This is the first bone of a robot digit, between knuckle and outer joint, 500 a year. Datum: knuckle axis; x along it, y to the back, z to the tip.

Knuckle: 3 mm pin, fork 15.2 mm wide inside. Two bushes, 4.5 mm outside and 1.5 mm long with 0.4 mm flanges, go into your part from outside. Between them sits an 11.1 mm wide pack of drum and spring. The spring's leg presses back at y 7.6, up to z 9. Fixed stops: a face at z 7 behind y 7.6 when open; steps at z -4.5 after 90°.

Outer joint: 3 mm pin at z 44, carrying a tongue 14.2 mm wide, 15 with its bushes. It turns 100°. Its heel is 3 mm below its axis, its front face 5.3 mm from it. The pin is 17.2 mm long, and a countersunk M2 screw in each end keeps it; the screws' heads sink into your fork.

A 1.2 mm rope runs from y -6.2, z 0 to y -3.2, z 48.8 when the digit is straight; as the outer joint bends, the rope's upper end swings forward as far as y -5.8. A 1.2 mm steel link swings at x -5.5 to -4.3.

Loads: 98 N at z 25 in a lift; 30 N on the next link's pad. Bonded skins cover it, 19.6 mm wide and 22 mm deep at most.

Everything that moves the digit passes through this link, so it is a hollow frame: two 1.5 mm cheeks, 11.2 mm apart, milled from 7075 for strength at low mass.

Two webs across the back join the cheeks. The lower one gives the spring's leg its seat at y 7.6. In front, thin ledges carry the skin, with a 2.5 mm slot between them for the rope, and windows lighten both cheeks.

At the knuckle the link is a 14.2 mm tongue, which leaves 0.1 mm beside each bush flange. At the other end it widens to a fork, 15.2 mm inside and 19.6 mm outside, with cheeks up to 2.2 mm thick. The fork's two inside corners at x ±7.6, y 6.3, from z 37.8 to 41, have a 1.6 mm radius along z, because no milling cutter can leave them sharp. A 3 mm cutter reaches them from the tip, and the outer link clears them.

The stops are machined in. A shoulder at z 7 meets the open stop, and the cheeks' front faces, 4.5 mm from the axis, land on the steps at 90°. The outer link opens onto a floor at z 41 and closes onto an edge at y -4.7, z 37.8. Both hinge bores are cut in one set-up, which keeps them parallel.

CAD program (FreeCAD, mm):

```python
"""Inner link."""

import math
import FreeCAD as App
import Part
from FreeCAD import Vector

CORNER = 1.6  # inside corners left by a 3 mm cutter
DEEP_CORNER = 2.1  # and by a 4 mm cutter
INNER_LENGTH = 44
HALF = 9.8  # half widths: digit,
FORK = 7.6  # inside of a fork,
TONGUE = 7.1  # outside of the link that swings in it,
THROAT = 5.6  # and the room between that link's cheeks
PIN = 3
BUSH_D = 4.5
EYE_R, EYE_FRONT = 4.3, 4.5  # cheek round a base bush, and its face that closes onto the base's steps
FRONT, BACK = -6.8, 9.2  # faces of the inner link under pad and cover
STOP = 7  # the base joint opens until the link's shoulder lands this far above the axis
NECK, NECK_FRONT = INNER_LENGTH - 6.2, -4.7  # the outer link closes onto this edge
HEEL, SHOULDER = 3, 6.3  # and opens onto a shoulder this far below and behind its axis
CHANNEL = (17.5, 33, -5.9)  # channel of the inner link: from, to, floor
WEBS = (14, 36.8)  # the webs across its back end here
ROPE_SLOT = 2.5  # the tendon runs in a slot of that floor
BOSS = (1.2, INNER_LENGTH + 0.5, 7.6)  # round boss of the outer joint's fork: y, z, radius
GUSSET = (8.4, -3.5, 7.4, 33)  # root of that boss under the skin: half width, y from and to, z from
ROOF = ((-7.5, 8.85), (2.5, HALF), (9.5, 9.05))  # the two facets of that boss: y, x
PIN_MOUTH, PIN_MOUTH_D = 9.5, 4.5  # countersink of a hinge screw
SPRING_WIRE = 0.8
SPRING_R = 7.2
REST = SPRING_R + SPRING_WIRE / 2  # faces that the spring's legs press on
X, Y, Z = Vector(1, 0, 0), Vector(0, 1, 0), Vector(0, 0, 1)
FAR = 200


def outline(points):
    """A closed face through (u, v) corners; a third number rounds that corner."""
    spots, ends = [Vector(p[0], p[1], 0) for p in points], []
    for k, p in enumerate(points):
        at, radius = spots[k], p[2] if len(p) > 2 else 0
        if not radius:
            ends.append((at, None, at))
            continue
        a = (spots[k - 1] - at).normalize()
        b = (spots[(k + 1) % len(spots)] - at).normalize()
        half = a.getAngle(b) / 2
        back, middle = radius / math.tan(half), radius / math.sin(half) - radius
        ends.append((at + a * back, at + (a + b).normalize() * middle, at + b * back))
    edges = []
    for (start, middle, end), following in zip(ends, ends[1:] + ends[:1]):
        if middle is not None:
            edges.append(Part.Arc(start, middle, end).toShape())
        if (following[0] - end).Length > 1e-6:
            edges.append(Part.LineSegment(end, following[0]).toShape())
    return Part.Face(Part.Wire(edges))


def panel(u0, u1, v0, v1, radius=0):
    return outline([(u0, v0, radius), (u1, v0, radius), (u1, v1, radius), (u0, v1, radius)])


def prism(axis, sketch, start=-FAR, end=FAR):
    """The sketch extruded along an axis. Its (u, v) are (y, z) for X, (x, z) for Y and (x, y) for Z."""
    if axis == X:
        turn = App.Rotation(Vector(1, 1, 1), 120)
    elif axis == Y:
        turn = App.Rotation(X, 90)
    else:
        turn = App.Rotation()
    sketch.Placement = App.Placement(axis * start, turn)
    return sketch.extrude(axis * (end - start))


def fork_boss():
    y, z, r = BOSS
    cheek = outline([(-7, INNER_LENGTH - 3.6), (y, INNER_LENGTH - 3.6), (y, z + r), (-4.3, z + r, 3.5)])
    disc = Part.makeCylinder(r, 2 * HALF, Vector(-HALF, y, z), X)
    return disc.fuse(prism(X, cheek, -HALF, HALF)).removeSplitter()


def bore(z, mouth, d, mouth_d):
    """A reamed bore along X, with a countersink at each end."""
    r, lip = d / 2, (mouth_d - d) / 2
    profile = [(0, -mouth - 0.6), (r + lip + 0.6, -mouth - 0.6), (r, -mouth + lip),
               (r, mouth - lip), (r + lip + 0.6, mouth + 0.6), (0, mouth + 0.6)]
    points = [Vector(u, 0, v) for u, v in profile]
    tool = Part.Face(Part.makePolygon(points + points[:1])).revolve(Vector(0, 0, 0), Z, 360)
    tool.Placement = App.Placement(Vector(0, 0, z), App.Rotation(Y, 90))
    return tool


INNER_SIDE = [(-EYE_FRONT, -EYE_R, EYE_R), (EYE_R, -EYE_R, EYE_R), (EYE_R, STOP, DEEP_CORNER), (BACK, STOP), (BACK, INNER_LENGTH - HEEL), (SHOULDER, INNER_LENGTH - HEEL),
              (SHOULDER, NECK), (NECK_FRONT, NECK), (NECK_FRONT, CHANNEL[1]), (FRONT, CHANNEL[1]), (FRONT, 15), (-EYE_FRONT, 9, 4)]


def gusset():
    half, y0, y1, z = GUSSET
    return prism(X, panel(y0, y1, z, INNER_LENGTH - HEEL), -half, half)


def make_inner_link():
    link = prism(X, outline(INNER_SIDE), -TONGUE, TONGUE)
    link = link.cut(prism(X, panel(-3, 6.4, WEBS[0] + 1, GUSSET[3] - 2, 2.6)))  # lightening window
    link = link.fuse(gusset()).removeSplitter()
    link = link.fuse(fork_boss()).removeSplitter()
    for side in (1, -1):
        facets = [(side * x, y) for y, x in ROOF] + [(side * 12, ROOF[-1][0]), (side * 12, ROOF[0][0])]
        link = link.cut(prism(Z, outline(facets)))
    cuts = [
        prism(Y, panel(-FORK, FORK, INNER_LENGTH - HEEL, FAR)),  # fork; the outer link opens onto its floor
        prism(Z, panel(-FORK, FORK, -FAR, SHOULDER, CORNER), NECK, FAR),  # its step, milled from the tip
        prism(Y, panel(-THROAT, THROAT, -FAR, STOP + 0.6, DEEP_CORNER)),
        prism(Y, panel(-THROAT, THROAT, WEBS[1], FAR, CORNER)),
        prism(Y, panel(-THROAT, THROAT, -FAR, CHANNEL[0], DEEP_CORNER), -FAR, REST),  # throats; the spring's leg presses on the first web
        prism(Y, panel(-THROAT, THROAT, CHANNEL[1] - 1.8, FAR, DEEP_CORNER), -FAR, REST),
        prism(Y, panel(-THROAT, THROAT, WEBS[0], CHANNEL[1] + 1.8, DEEP_CORNER), CHANNEL[2], FAR),
        prism(Y, panel(-ROPE_SLOT / 2, ROPE_SLOT / 2, *CHANNEL[:2])),
        bore(0, TONGUE, BUSH_D, BUSH_D + 0.4),
        bore(INNER_LENGTH, PIN_MOUTH, PIN, PIN_MOUTH_D),
    ]
    for tool in cuts:
        link = link.cut(tool).removeSplitter()
    return link


result = make_inner_link()
Part.show(result)
```
